A delivery robot's drive wheel slides up and down on two upright rods, and we need the piece that hangs this rod unit under the steel bottom plate. Take the plate's underside, at the middle of the unit, as datum. The plate has an opening 140 mm long fore and aft, and four M6 threads at 9 mm to each side and 92 mm fore and aft. The unit's foot, a block 30 mm wide and 126 mm long, stands on a face 40 mm below the datum. Two M6 screws come up into the rods from below, 48 mm fore and aft.

A hard bump pushes both rods up with 450 N together, and the tyre adds 100 N fore and aft at the floor, 78 mm down. The wheel's middle runs 48 mm to the side of the rods, so the bump also tips the unit. A cover plate 106 mm above the datum steadies the rods' tops: their screw heads stand in its 10.5 mm holes. Screw heads included, nothing may hang lower than 55 mm, and the wheel leaves 20 mm to each side of the middle. The whole unit must come out downward. Floors are wet. We need 4,000 a year.

The foot has to hang below an opening and still drop out downward, which suggests a hat: a flat bottom, two legs and two flanges bolted up against the plate. One strip of 4 mm S235, laser cut, bent four times and zinc plated, does it without a weld.

The strip is 36 mm wide, inside the 40 mm allowed. The legs stand 140 mm apart inside. With 4 mm inner bend radii the floor is flat to 66 mm each way, enough for the block's 63 mm. The underside lies 44 mm down, and 6 mm screw heads make it 50 mm.

In a bump each rod lifts with 225 N, 24 mm from its leg's middle. That is 5.4 N m on a section 29.4 mm wide beside the 6.6 mm hole, or about 69 MPa, even without the block's help. The wheel, 48 mm to the side, tips the unit with 450 × 48 = 21.6 N m. If the cover plate took none of it, each end of the floor would be twisted with 10.8 N m. That is about 75 MPa of shear on the same section, and about 150 MPa together with the bending, still below the 235 MPa at which S235 yields. The bump itself presses the flanges against the plate, and the fore-and-aft force pulls one pair of bolts with about 100 × 78 / 184 = 42 N. Tipping over the flanges' edges on the wheel's side, again without the cover plate, would pull the two bolts farther from the wheel with 450 × (48 − 18) / 27 = 500 N together, which is little for M6.

CAD program (CadQuery, mm):

```python
"""Seat. A hat that hangs under the bottom plate. With rods, springs and motor on it, it is one unit that comes out downward.

Heights count from the floor: the plate's underside, the brief's datum, is at z = 78. y runs fore and aft.
"""

import cadquery as cq

CLEAR = {2: 2.4, 2.9: 3.4, 3: 3.4, 3.5: 4, 4: 4.5, 5: 5.5, 6: 6.6, 8: 9}
GUIDE_Y = 48
GUIDE_W = 36
SEAT_Z, SEAT_T, SEAT_Y, SEAT_END = 38, 4, 70, 102
SEAT_SCREWS = [(x, y) for x in (-9, 9) for y in (-92, 92)]
CASTER_H = 78
BOTTOM_Z = CASTER_H

SEAT_HALF = [
    (SEAT_Y, SEAT_Z),
    (SEAT_Y, BOTTOM_Z),
    (SEAT_END, BOTTOM_Z),
    (SEAT_END, BOTTOM_Z - SEAT_T),
    (SEAT_Y + SEAT_T, BOTTOM_Z - SEAT_T),
    (SEAT_Y + SEAT_T, SEAT_Z - SEAT_T),
]
SEAT_HAT = [(-y, z) for y, z in reversed(SEAT_HALF)] + SEAT_HALF

seat = cq.Workplane("YZ").polyline(SEAT_HAT).close().extrude(GUIDE_W / 2, both=True)

# Bends: inside radius first, then outside
seat = seat.edges("|X exc (<Y or >Y or <Z or >Z)").fillet(SEAT_T)
seat = seat.edges("(|X and (<Z or >Z)) exc (<Y or >Y)").fillet(2 * SEAT_T)

# Holes straight down through the flanges and the floor of the hat
seat = (
    seat.copyWorkplane(cq.Workplane("XY", origin=(0, 0, BOTTOM_Z)))
    .pushPoints(SEAT_SCREWS)
    .hole(CLEAR[6], SEAT_T)
)
seat = (
    seat.copyWorkplane(cq.Workplane("XY", origin=(0, 0, SEAT_Z)))
    .pushPoints([(0, -GUIDE_Y), (0, GUIDE_Y)])
    .hole(CLEAR[6], SEAT_T)
)

result = seat
```
